- When a crane lifts the kiosk, its slings lean against the painted steel fascia of the roof. This part lies between them.
- Datum: lower edge of the fascia, midway between the two fixing screws.
- The fascia is flat, upright and 100 mm high. The screws are 4.8 x 32 mm, 1,150 mm apart and 34 mm up. Each also passes a 2 mm plate in front and 2 mm of fascia.
- Crosswise, a spreader keeps the slings upright above it. Lengthwise they lean inward to a hook 10 m up, their middles crossing the fascia within ±914 mm.
- Above the fascia, the roofing sheet stands out 14 mm. The slings mustn't touch it.
- Steel straps limit the length to 1,045 mm left and 1,135 mm right.
- A sling may carry 29.4 kN; its push depends on the rigging.
- Rain and sun; replaceable on site. 400 a year.

Something softer than the sling and the paint should take the rubbing, and it should be cheap to replace. A pine board does both. It is sawn, drilled and oiled against the weather.

It is 20 mm thick. The roofing sheet stands out 14 mm, so an upright sling passes it with 6 mm to spare. The screws fit too: 2 + 20 + 2 = 24 mm of their 32 mm.

The length is 1,950 mm, or 975 mm each way. A sling crossing at 914 mm still has 61 mm of wood beyond its middle, and the ends stay clear of the straps. The height is 60 mm, centred on the screws, so the board covers the fascia from 4 to 64 mm.

Two 5.5 mm holes pass the screws freely. I can't work out how far the wood is crushed until the rigging is known, so the first lift must show it.

The part in FreeCAD (millimetres):

```python
"""Batten. Its origin lies on its back, midway between the screw holes: 34 mm above the fascia's lower edge. z runs up, and y into the fascia."""

import FreeCAD as App
import Part
from FreeCAD import Vector


def row(count, pitch, middle=0):
    return [middle + (k - (count - 1) / 2) * pitch for k in range(count)]


IN = Vector(0, 1, 0)
CLEAR = {4: 4.5, 4.8: 5.5, 5: 5.5, 5.5: 6.5, 6: 6.6, 8: 9, 10: 11, 12: 13.5, 16: 17.5}
BATTEN_L = 1950
BATTEN_H = 60
BATTEN_T = 20
BATTEN_CLIPS = row(2, 1150)

piece = Part.makeBox(BATTEN_L, BATTEN_T, BATTEN_H, Vector(-BATTEN_L / 2, -BATTEN_T, -BATTEN_H / 2))
holes = [Part.makeCylinder(CLEAR[4.8] / 2, BATTEN_T, Vector(x, -BATTEN_T, 0), IN) for x in BATTEN_CLIPS]

result = piece.cut(holes)
Part.show(result)
```
